- A shelf at the nose of an indoor robot, on which customers strap their own forward-looking camera: up to 140 mm wide, 80 mm deep and 1 kg.
- Heights are from the floor; distances forward are from the front faces of two steel posts.
- Posts: 30 mm wide, centred 60 mm to each side of the middle. Each has two flush M4 threads, at 249 and 264 mm. The posts are welded in place and may be 1 mm out sideways.
- Antennas are glued to the posts from 276 mm upward.
- A lidar stands below, its top at 187 mm. Its two leads, 4 and 5 mm thick, rise through the middle of the shelf, 15 to 50 mm ahead of the posts.
- The deck's rails start at 349 mm.
- Load: the camera at 2 g, 20 N, about 50 mm ahead of the posts.
- 200 a year.

The shelf is one piece of 2 mm steel, laser-cut and bent up on all four sides. Its underside is at 229 mm, 42 mm over the lidar and 120 mm under the rails.

At the rear, two tabs 29 mm wide stand against the posts. They end at 271 mm, just under the antennas. Slots of 7 x 5 mm let the M4 screws follow posts that are out of place sideways. The tabs' bend is the weakest line: 20 N x 50 mm = 1 N m over two 29 mm strips gives 26 MPa.

Rims 14 mm high at the sides leave 148 mm of flat floor between their bends, so the widest camera fits. In front, two lips lean outward at 55 degrees and keep it from sliding off. They stop 32 mm short of the middle on each side, which leaves the view free. A camera narrower than 64 mm fits between them, and only its strap holds it.

An opening 90 mm wide reaches 15 mm forward from the posts, and passes the lidar's leads behind the camera. A camera 80 mm deep that stands against the lips reaches back to 15 mm from the posts, so over a longer opening it would sit on the leads. An opening 80 mm long would also leave a camera narrower than 90 mm only a strip of floor 15 mm deep at the front, and it would tip in; this one leaves 80 mm of floor. The designer of the lidar's leads is asked to tie both back to the posts, so that they rise less than 15 mm ahead of them instead of 15 to 50 mm, with no spare loop above the floor. The strap goes round the outside of the rims and under the floor.

CAD program (FreeCAD, mm):

```python
"""Camera seat. A rimmed shelf with two leaning lips; its origin lies on the nose posts' front faces, level with the shelf's underside, 229 above the floor; -y is forward."""

import math
import FreeCAD as App
import Part
from FreeCAD import Vector

SHEET = 2
SLOT = (7, 5)  # for M4, across the robot: a pair takes up 3 mm of scatter from bends and welds
NOSE_X = 60
SEAT_Z, SEAT_X, SEAT_L, SEAT_RIM, SEAT_TAB_H = 229, 78, 97, 14, 42  # the camera's seat
SEAT_OPENING_X, SEAT_OPENING_L = 45, 15  # for the lidar's leads; it ends behind a camera 80 deep
LIP_L, LIP_ANGLE, LIP_X = 17, 55, 32
SEAT_SCREW_ZS = (249, 264)


def mirrored(half):
    """An outline that is symmetric about x = 0, from its half."""
    return half + [(-x, y) for x, y in reversed(half)]


def bent(points, thickness, normal):
    """The section of a bent sheet, along its middle line."""
    radius = 1.5 * thickness
    sides, starts, ends = [], [], []
    for offset in (thickness / 2, -thickness / 2):
        side = []
        start = points[0] + normal.cross(points[1] - points[0]).normalize() * offset
        starts.append(start)
        for before, corner, after in zip(points, points[1:], points[2:]):
            u = (corner - before).normalize()
            v = (after - corner).normalize()
            turn = u.getAngle(v)
            reach = radius * math.tan(turn / 2)
            middle = corner + (v - u).normalize() * (radius / math.cos(turn / 2) - radius)
            a = corner - u * reach + normal.cross(u) * offset
            m = middle + normal.cross(u + v).normalize() * offset
            b = corner + v * reach + normal.cross(v) * offset
            side += [Part.LineSegment(start, a).toShape(), Part.Arc(a, m, b).toShape()]
            start = b
        end = points[-1] + normal.cross(points[-1] - points[-2]).normalize() * offset
        side.append(Part.LineSegment(start, end).toShape())
        ends.append(end)
        sides.append(side)
    end_cap = Part.LineSegment(ends[0], ends[1]).toShape()
    start_cap = Part.LineSegment(starts[1], starts[0]).toShape()
    return Part.Face(Part.Wire(sides[0] + [end_cap] + sides[1][::-1] + [start_cap]))


def slot(x, z):
    """A slot's outline on the plane y = 0, long in x."""
    r = SLOT[1] / 2
    d = SLOT[0] / 2 - r
    return Part.Face(Part.Wire([
        Part.LineSegment(Vector(x - d, 0, z - r), Vector(x + d, 0, z - r)).toShape(),
        Part.Arc(Vector(x + d, 0, z - r), Vector(x + d + r, 0, z), Vector(x + d, 0, z + r)).toShape(),
        Part.LineSegment(Vector(x + d, 0, z + r), Vector(x - d, 0, z + r)).toShape(),
        Part.Arc(Vector(x - d, 0, z + r), Vector(x - d - r, 0, z), Vector(x - d, 0, z - r)).toShape(),
    ]))


mid, flat_x, lean = SHEET / 2, SEAT_X - 2 * SHEET, math.radians(LIP_ANGLE)
lip = (-SEAT_L - LIP_L * math.cos(lean), mid + LIP_L * math.sin(lean))

profile = [(-mid, SEAT_TAB_H), (-mid, mid), (-SEAT_L, mid), lip]
shelf = bent([Vector(-flat_x, y, z) for y, z in profile], SHEET, Vector(1, 0, 0))
shelf = shelf.extrude(Vector(2 * flat_x, 0, 0))

profile = mirrored([(SEAT_X - mid, SEAT_RIM), (SEAT_X - mid, mid)])
rims = bent([Vector(x, -3 * SHEET, z) for x, z in profile], SHEET, Vector(0, 1, 0))
rims = rims.extrude(Vector(0, -(SEAT_L - 5 * SHEET), 0))
part = shelf.fuse(rims).removeSplitter()

opening = Part.makeBox(2 * SEAT_OPENING_X, 2 * SEAT_OPENING_L, SEAT_TAB_H,
                       Vector(-SEAT_OPENING_X, -SEAT_OPENING_L, 0))
opening = opening.makeFillet(10, [e for e in opening.Edges if e.BoundBox.ZLength > SEAT_TAB_H / 2])
lip_gap = Part.makeBox(2 * LIP_X, LIP_L, SEAT_TAB_H, Vector(-LIP_X, SHEET - SEAT_L - LIP_L, 0))
part = part.cut(opening).cut(lip_gap)

for s in (1, -1):
    for z in SEAT_SCREW_ZS:
        part = part.cut(slot(s * NOSE_X, z - SEAT_Z).extrude(Vector(0, -SHEET, 0)))  # under washers

result = part.removeSplitter()
Part.show(result)
```
